Three small servo motors in a robot carry a pinion or a belt pulley on a keyed shaft. This part keeps each of them on its shaft. With three a robot, 1,200 are needed a year.

- Shaft: 19 mm, with an M6 thread in its end.
- The pinion or pulley ends 1 to 6 mm beyond the shaft. Its bore may have a chamfer to 20 mm.
- The keyway is open at that end and reaches 12.3 mm from the axis. The key must not creep out.
- The pinion's tooth roots are 35 mm across.
- In the tightest housing a wall stands 4 mm beyond the pinion. It has a 22 mm opening for the screw's head.
- Spur teeth and belt give no steady thrust.
- It runs in grease or dry.

One M6 screw can hold gear and key if something bridges the bore. A plain disc does it, and one size serves all three shafts.

The diameter comes from the keyway: it reaches 12.3 mm from the axis, so a radius of 12.5 mm covers all but its corners and shuts the key in. At 25 mm across, the disc also bears on a ring 2.5 mm wide outside the bore's chamfer and stays well inside the tooth roots.

It is too wide for the opening in the wall, so it has to fit in the 4 mm in front. I make it 3 mm thick, which leaves 1 mm. C45 resists dishing under the screw better than mild steel, since the middle is unsupported. Even so, the disc can't take the full 17 N·m of a class 12.9 screw, which pulls with about 17 kN. Held at 20 mm across and pressed by a 10 mm head, with a yield point of 340 MPa, it gives way at 2π × 340 × 3²/4 × (12.5 − 3.3)/(10 − 5) = 8,800 N. So the screw must be tightened to 4 N·m only, about 4 kN, and secured with thread locker. That is enough, as the key carries the torque and nothing pushes steadily along the shaft. The hole is 6.6 mm. It is laser-cut, tumbled to take off the burr and blackened.

The part in build123d (millimetres):

```python
"""End washer M6."""

import math
from functools import cache
from typing import NamedTuple
from build123d import *

DRAFT = 2
LEAD = 0.8  # lead-in chamfer of a seat
PITCH = {3: 0.5, 4: 0.7, 5: 0.8, 6: 1, 8: 1.25, 10: 1.5, 12: 1.75, 16: 2}
TAP_DRILL = {3: 2.5, 4: 3.3, 5: 4.2, 6: 5, 8: 6.8, 10: 8.5, 12: 10.2, 16: 14}
DRILL_POINT, BLIND = 118, ("tap", "ream", "way", "gallery")  # holes of these kinds end in the drill's point
CLEARANCE = {3: 3.4, 4: 4.5, 5: 5.5, 6: 6.6, 8: 9, 10: 11, 12: 13.5, 16: 17.5, 20: 24}
PLUG_M = 10
GLAND_M = 12
GALLERY_THREAD = 12
FINE_PITCH = {PLUG_M: 1, GLAND_M: 1.5}
END_WASHERS = {5: (20, 3), 6: (25, 3), 8: (30, 4)}  # hold gears and pulleys on their shafts: diameter and thickness by screw


def outline(*corners):
    """A polygon; a third number rounds that corner."""
    with BuildSketch() as sketch:
        Polygon(*[c[:2] for c in corners], align=None)
        for x, y, *radius in corners:
            if radius:
                fillet(sketch.vertices().sort_by_distance((x, y, 0))[0], radius[0])
    return sketch.sketch


def oblong(w, h, r=None, at=(0, 0)):
    """A rectangle with round corners, or with round ends."""
    with BuildSketch() as sketch:
        with Locations(at):
            if r:
                RectangleRounded(w, h, r)
            else:
                SlotOverall(max(w, h), min(w, h), rotation=90 * (h > w))
    return sketch.sketch


def arc_slot(r, w, angle, half):
    with BuildSketch() as sketch:
        SlotArc(CenterArc((0, 0), r, angle - half, 2 * half), w)
    return sketch.sketch


def turned(*profile, at=Plane.XY):
    """A solid of revolution about the z of a plane, from (radius, z) corners."""
    with BuildPart() as part:
        revolve(Plane.XZ * outline(*profile), Axis.Z)
    return at * part.part


def capped(profile):
    """Closes a profile on the axis."""
    return [(0, profile[0][1]), *profile, (0, profile[-1][1])]


def prism(sketch, at, height, draft=DRAFT, edge=0):
    """A sketch drawn out of a plane, narrowing by its draft, with a rounded top edge."""
    with BuildPart() as part:
        extrude(at * sketch, height, dir=at.z_dir, taper=draft)
        if edge:
            fillet(part.faces().sort_by(Axis(at.origin, at.z_dir))[-1 if height > 0 else 0].edges(), edge)
    return part.part


class Bore(NamedTuple):
    """A round face, recess or seat. inner: the diameter inside which there is nothing to cut."""
    name: str
    d: float
    floor: float
    top: float
    inner: float = 0
    at: tuple = (0, 0)
    fit: bool = False  # H7, with a lead-in at its top


class Flat(NamedTuple):
    """A rectangular face or pocket with round corners."""
    name: str
    w: float
    h: float
    floor: float
    top: float
    at: tuple = (0, 0)
    angle: float = 0
    r: float = 10


class ArcSlot(NamedTuple):
    """A slot with round ends on a circle about the side's origin; it reaches half degrees to either side of angle."""
    name: str
    r: float
    w: float
    angle: float
    half: float
    floor: float
    top: float


def drilled_depth(holes):
    return holes.depth + (3 * PITCH[holes.d] if holes.kind == "tap" else 0)


def removed(side):
    """The solids that a side's features take away."""
    for cut in side.cuts:
        if isinstance(cut, Bore):
            r = cut.d / 2
            mouth = [(r, cut.top - LEAD), (r + LEAD, cut.top)] if cut.fit else [(r, cut.top)]
            yield turned(*capped([(r, cut.floor), *mouth]), at=Plane(side.plane.location * Pos(*cut.at)))
        elif isinstance(cut, Flat):
            shape = oblong(cut.w, cut.h, cut.r if 2 * cut.r < min(cut.w, cut.h) else None)
            yield prism(shape, Plane(side.plane.location * Pos(*cut.at, cut.floor) * Rot(0, 0, cut.angle)), cut.top - cut.floor, 0)
        elif isinstance(cut, ArcSlot):
            yield prism(arc_slot(cut.r, cut.w, cut.angle, cut.half), side.plane.offset(cut.floor), cut.top - cut.floor, 0)
        else:
            for point in cut.points:
                shoulder, end = cut.top - (GALLERY_THREAD if cut.kind == "gallery" else cut.depth), cut.top - drilled_depth(cut)
                core = (TAP_DRILL[cut.d] if cut.kind == "tap" else cut.d - FINE_PITCH[cut.d] if cut.kind == "gallery" else cut.d) / 2
                wall = [(cut.d / 2, cut.top), (cut.d / 2, shoulder), *[(core, shoulder), (core, end)] * (end < shoulder)]
                tip = end - core / math.tan(math.radians(DRILL_POINT / 2)) * (cut.kind in BLIND)
                yield turned((0, tip), *wall[::-1], (0, cut.top), at=Plane(side.plane.location * Pos(*point)))


def machine(sides):
    """Cuts the features of these sides from the part that is being built."""
    for side in sides:
        add(list(removed(side)), mode=Mode.SUBTRACT)


def plate(sketch, thickness, sides=()):
    with BuildPart() as part:
        extrude(sketch, thickness)
        machine(sides)
    return part.part


def end_washer_outline(m):
    with BuildSketch() as sketch:
        Circle(END_WASHERS[m][0] / 2)
        Circle(CLEARANCE[m] / 2, mode=Mode.SUBTRACT)
    return sketch.sketch


@cache
def make_end_washer_m6():
    return plate(end_washer_outline(6), END_WASHERS[6][1])


result = make_end_washer_m6()
```
